Spreads vacuum from one hose port over half the top of a carton; two of these lift each carton.

- Above: a flat aluminium plate with a 1 mm gasket, and M4 threads 8 mm deep at x −110, 0, 110 and y ±39 from this part's centre.
- Air arrives through the plate by a 13 mm port, at (−74, ±14) or (−95, 0) depending on the position; all four pieces must be alike.
- Below: a glued foam pad, 250 × 90 mm, with seven cells of 22 × 62 mm at 32 mm pitch.
- Half a carton's top is 305 × 115 mm.
- Vacuum 0.4 bar. One uncovered cell must not empty the rest.
- Screws reach from below, 35 mm long, heads not touching the pad.
- Light. 1,200 a year.

It is a shallow tray with the plate as its lid: a 250 × 90 × 32 mm block of 6061, sawn and milled. Milling gives the flat, tight gasket face in the same work that opens the pocket.

The 226 × 66 mm pocket takes in every port position, so one piece fits all four places. The walls are 12 mm, enough for the screws' 8 mm head pockets, which are sunk 4.5 mm from below. The 35 mm screws then reach over 6 mm into the plate.

The floor is 4 mm thick. Across 66 mm, 0.4 bar bends it with only about 5 MPa. Each foam cell gets two 3 mm holes, so an uncovered cell leaks through 14 mm² instead of its full 1,278 mm².

Hollowed this far, each piece weighs about 0.8 kg.

CAD program (CadQuery, mm):

```python
"""Vacuum chamber."""

import cadquery as cq

CLEAR = {3: 3.4, 4: 4.5, 5: 5.5, 6: 6.6, 8: 9, 10: 11, 12: 13.5, 16: 17.5, 20: 22}  # ISO 273
CAP_HEAD = {3: (5.5, 2.5), 4: (7, 3), 5: (8.5, 4), 6: (10, 5), 8: (13, 6), 10: (16, 8), 12: (18, 10), 16: (24, 14), 20: (30, 17)}  # ISO 4762: head, key
CHAMBER = (250, 90, 32)
CHAMBER_WALL = 12
CHAMBER_FLOOR = 4

CHAMBER_SCREW_POINTS = [(x, y * (CHAMBER[1] - CHAMBER_WALL) / 2) for x in (-110, 0, 110) for y in (-1, 1)]
CHAMBER_POCKET = (CHAMBER[0] - 2 * CHAMBER_WALL, CHAMBER[1] - 2 * CHAMBER_WALL, 12)
SUCTION_POINTS = [(x, y) for x in range(-96, 97, 32) for y in (-18, 18)]

pocket = (
    cq.Workplane("XY", origin=(0, 0, CHAMBER_FLOOR))
    .rect(CHAMBER_POCKET[0], CHAMBER_POCKET[1])
    .extrude(CHAMBER[2])
    .edges("|Z")
    .fillet(CHAMBER_POCKET[2])
)

chamber = (
    cq.Workplane("XY")
    .box(*CHAMBER, centered=(True, True, False))
    .cut(pocket)
    .faces("<Z")
    .workplane(origin=(0, 0, 0))
    .pushPoints(CHAMBER_SCREW_POINTS)
    .cboreHole(CLEAR[4], CAP_HEAD[4][0] + 1, 4.5)
    .faces("<Z")
    .workplane(origin=(0, 0, 0))
    .pushPoints(SUCTION_POINTS)
    .hole(3)
)

result = chamber
```
